- One of four legs that carry a spraying drone's body over its skids. It leans outward by 20 degrees.
- Datum: the floor of the upper socket, measured down the leg. The lower socket's floor is at 466.8 mm. The upper bore is 18.1 mm wide and 32 mm deep. The lower is 24.5 mm deep and widens from 18.1 mm at its floor to 18.6 mm at its mouth.
- M3 cross bolts that run across the aircraft: 342.3 mm (brace) and 451.3 mm (lower socket).
- M3 cross bolts that run fore and aft: 20 mm (upper socket), 89 mm (tank bracket) and, on one leg only, 50.3 mm (power socket).
- The tank's brackets slide along the leg during assembly.
- Load: on average 68 N standing with a full tank, entering at 478 mm. It must survive touchdown at 1.25 m/s with a full tank.
- Pesticides and rinsing. 12,000 a year.

Because the leg leans, the ground's push bends it, most where it enters the upper socket. The lever is (478 − 32) x sin 20° = 153 mm, so 68 N gives 10.4 N m, with the tank's bracket left out of the sum. An 18 mm tube with a 2 mm wall has a section modulus of 363 mm³ and sees 29 MPa. 6061-T6 yields at about 276 MPa, which leaves nearly ten times the standing load for a hard touchdown. That is still to be tested.

The bolt hole in the upper socket runs fore and aft, so it lies in the tube's neutral zone, where the bending stress is least.

The tube stays plain from end to end, because brackets must slide along it. It is sawn to 466.3 mm, which leaves 0.5 mm between the sockets' floors. All legs get all five 3.2 mm holes, so one piece fits every corner. Anodising protects it from the chemicals.

The model, in FreeCAD:

```python
"""Leg. z runs up from its lower end, so the brief's datum lies at z = 466.3; x points across the aircraft, y fore and aft."""

import math
import FreeCAD as App
import Part
from FreeCAD import Vector

BODY_BOTTOM = -40
LEG_D = 18
LEG_LEAN = 20
SKID_Z = -497
LEG_WALL = 2
TEE_FLOOR = 12
TEE_BOLT = 27
BRACE_S = 136
HOLDER_S = 428
SEAT_FLOOR = 8
SEAT_BOLT = 28
BRACKET_BOLT = 10
LUG_TOP = -142
NUT_PROUD = 1.5


def sin(degrees):
    return math.sin(math.radians(degrees))


def cos(degrees):
    return math.cos(math.radians(degrees))


def polar(r, angle, aside=0):
    return r * cos(angle) - aside * sin(angle), r * sin(angle) + aside * cos(angle)


SEAT_S, BRACKET_S = ((z - SKID_Z) / cos(LEG_LEAN) for z in (BODY_BOTTOM, LUG_TOP + NUT_PROUD))
LEG_L = SEAT_S - SEAT_FLOOR - TEE_FLOOR
LEG_HOLES = [(s - TEE_FLOOR, a) for s, a in ((TEE_BOLT, 0), (BRACE_S, 0), (BRACKET_S + BRACKET_BOLT, 90), (HOLDER_S, 90), (SEAT_S - SEAT_BOLT, 90))]
length = LEG_L
wall = LEG_WALL
holes = LEG_HOLES

tube = Part.makeCylinder(LEG_D / 2, length)
tube = tube.cut(Part.makeCylinder(LEG_D / 2 - wall, length))
for z, angle in holes:
    start = Vector(*polar(-LEG_D, angle), z)
    tube = tube.cut(Part.makeCylinder(1.6, 2 * LEG_D, start, Vector(*polar(1, angle), 0)))

result = tube
Part.show(result)
```
